Set the inductance of a choke. Each limb of its iron core has four gaps in series, and this piece fills one of them.

The coil round the limb has 52 turns and must show 3.07 mH, within 5 %. Core faces on both sides of the gap are 50 x 81.3 mm, and the piece is glued between them with lines of 0.05 mm. Take 15 % extra inductance for fringing. Tie bars stand front and rear, 82 mm apart.

The faces pull together with up to 3.4 kN in short overloads, 100 times a second, on top of 2 kN of assembly pressure. The piece is the only stop. It must neither conduct nor carry flux, and sits beside a winding at about 120 °C. We use 24,000 a year.

Without fringing, the total gap would be µ0 x 52² x 4,065 / 3.07 mH = 4.5 mm. Fifteen per cent more for fringing makes 5.2 mm, or 1.3 mm a gap. Two glue lines take 0.1, so the spacer is 1.2 mm thick.

It covers the whole core face, 50 x 81.3 mm, which spreads 5.4 kN to 1.3 MPa and leaves no unsupported edge to hum.

G10 glass laminate is stiff, insulating and non-magnetic, and comes as strip of controlled thickness, so only sawing to length remains. Thickness is what matters: 0.1 mm on all four gaps shifts the inductance by about 7 %. I would therefore pick the last spacer of each limb on test. At 120 °C the G10 has little in hand; a hotter class would need G11.

The part in build123d (millimetres):

```python
"""Gap spacer."""

from build123d import *

LIMB = 50  # width of a limb, height of a yoke
STACK, SHEET_T = 82, 0.35
SPACER_T = 1.2
BLOCK_D = STACK - 2 * SHEET_T  # passes between the tie bars
UP = (Align.CENTER, Align.CENTER, Align.MIN)

with BuildPart() as spacer:
    Box(LIMB, BLOCK_D, SPACER_T, align=UP)

result = spacer.part
```
